In the closing die of a badge press, a sprung ring carries a steel crimping insert down over a fixed pedestal. Datum: die centre and table top; x points away from the table's pivot.

The pedestal's stem is 42 mm at z = 16, tapering 0.6° a side downward, with a slot at +x, 3.4 mm wide and cut in to 19.35 mm radius at its foot, z = -1.5, and tapering 0.6° a side to 3.0 mm wide at z = 16. Its wider head stops the ring's rise at z = 16. The insert, 63 mm and tapering likewise, fills z = 16 to 28.5. Four springs, 7 mm outside and 5.2 inside, push up at z = 13, on a 27.5 mm radius at 45°. The ring must sink 4 mm, then land 2.5 kN on the table.

From above comes a 68.8 mm conical nose, 69.9 mm across 4 mm up, to be centred on the insert. Its ring has a 5 mm wide finger, tapering 0.6° a side downward, on the pivot side, at z = 46.5 to 55.5 and 35 to 46.5 mm radius. Arriving, our ring must push it 7.2° off the centreline, where three 5 mm pins on the nose's ring, at 30.5 mm radius, meet 7.5 mm holes in the plate above. Stay within 39.5 mm radius elsewhere. 30,000 yearly.

Steel does the crimping, so this ring only has to hold, guide and land. I mould it in ABS, 76.5 mm across with mostly 2.5 mm walls. The insert's seat is 0.08 mm tight and shares its taper.

Above the insert, a 70.3 mm counterbore 5.5 mm deep takes the nose with 1.5 mm to spare at its tip. The sleeve runs on the stem with 0.35 mm of play, and a 3 mm key in the slot, tapering as the slot does, stops it turning.

The sleeve and eight feet, set 25° either side of the springs, end at z = 4, which gives the 4 mm travel. They land on about 430 mm², or 6 MPa. Spigots of 4.6 mm hold the springs.

A 5.4 mm peg stands 41.5 mm from the centre, up to z = 58. Peg and finger both taper, so where they meet their half widths add up to 4.96 mm, which gives asin(4.96/41.5) = 6.9°. The 0.3° short of 7.2° is 0.2 mm at the pins, which have 1.25 mm of room all round in their holes. The mould parts at the peg's root, so two halves form it all.

The model, in CadQuery:

```python
"""Crimp ring."""

import cadquery as cq
from math import cos, radians, sin, tan

DRAFT = 0.6
THIN_WALL = 2.5
RIB = 2.2
LOAD_RIB = 3.4
RIM_R = 1
PRESS_FIT = 0.08
PAPER_BORE = 70.3
RING_D, RING_TOP, RING_FLOOR, RING_SKIRT = 76.5, 34, 28.5, 16.5
STEP_D, STEP_Z = 67.5, 8
RING_PARTING = RING_TOP - 1.5
DECK_T = 3
PEG_X, PEG_D, PEG_FOOT, PEG_TOP = 41.5, 5.4, 26, 58
STEM_D, RING_PLAY = 42, 0.35
KEY_W = 3
KEY_H = 1.2
CRIMP_SHOULDER, CRIMP_TRAVEL = 16, 4
INSERT_D = 63
SPRING_CIRCLE = 27.5
SPRING_ANGLES = (45, 135, 225, 315)
SPIGOT_D, SPIGOT_H, RIB_SPREAD = 4.6, 2.5, 25
FOOT_ANGLES = [seat + side * RIB_SPREAD for seat in SPRING_ANGLES for side in (1, -1)]


def lean(height):
    return height * tan(radians(DRAFT))


def polar(r, angle):
    return r * cos(radians(angle)), r * sin(radians(angle))


def stud(d, z0, z1, at=((0, 0),)):
    """A drafted round boss or hole, d across at z0 and narrowing toward z1."""
    height = abs(z1 - z0)
    cone = cq.Solid.makeCone(
        d / 2, d / 2 - lean(height), height, cq.Vector(0, 0, z0), cq.Vector(0, 0, 1 if z1 > z0 else -1)
    )
    return cq.Workplane("XY").pushPoints(at).eachpoint(lambda loc: cone.moved(loc))


def rib(t, z0, z1, start, end):
    """A drafted rib or groove from start to end, t thick at z0 and narrowing toward z1."""
    run, tip = cq.Vector(*end) - cq.Vector(*start), t / 2 - lean(abs(z1 - z0))
    section = cq.Plane(origin=(*start, 0), xDir=(-run.y, run.x, 0), normal=run)
    return (
        cq.Workplane(section)
        .polyline([(-t / 2, z0), (t / 2, z0), (tip, z1), (-tip, z1)])
        .close()
        .extrude(run.Length)
    )


SPRING_SEATS = [polar(SPRING_CIRCLE, a) for a in SPRING_ANGLES]


def lower_ring(shoulder, travel, room):
    """A sprung ring with a counterbore for the nose, a room above its shoulder and a shift peg; its sleeve meets the table after travel."""
    deck, peg = shoulder - DECK_T, (-PEG_X, 0)
    ring = (
        stud(RING_D, RING_TOP, RING_SKIRT)
        .cut(stud(PAPER_BORE + 2 * lean(RING_TOP - RING_FLOOR), RING_TOP, RING_FLOOR))
        .edges(">Z")
        .fillet(RIM_R)
        .cut(stud(RING_D - 2 * THIN_WALL, RING_SKIRT, RING_FLOOR - DECK_T))
        .union(stud(STEP_D, RING_FLOOR - DECK_T, STEP_Z))
        .cut(stud(STEP_D - 2 * RIB, STEP_Z, deck))
        .union(stud(STEM_D + 2 * THIN_WALL, deck, travel))
    )
    for a in FOOT_ANGLES:
        ring = ring.union(rib(LOAD_RIB, deck, STEP_Z, polar(STEM_D / 2, a), polar(STEP_D / 2 - 1, a)))
        ring = ring.union(rib(LOAD_RIB, deck, travel, polar(STEM_D / 2, a), polar(SPRING_CIRCLE, a)))  # feet that carry the crimp's load
    return (
        ring.union(stud(SPIGOT_D, deck, deck - SPIGOT_H, SPRING_SEATS))
        .cut(room)
        .cut(stud(STEM_D + RING_PLAY + 2 * lean(RING_FLOOR - CRIMP_SHOULDER), RING_FLOOR, travel))
        .union(rib(KEY_W, travel, shoulder, (STEM_D / 2 - KEY_H, 0), (STEM_D / 2 + 1, 0)))
        .union(rib(PEG_D - 1, RING_PARTING, PEG_FOOT, peg, (-RING_D / 2 + 1, 0)))
        .union(stud(PEG_D, RING_PARTING, PEG_FOOT, [peg]))
        .union(stud(PEG_D, RING_PARTING, PEG_TOP, [peg]))
        .edges(">Z")
        .fillet(RIM_R)
    )


room = stud(INSERT_D - PRESS_FIT, RING_FLOOR, CRIMP_SHOULDER)

result = lower_ring(CRIMP_SHOULDER, CRIMP_TRAVEL, room)
```
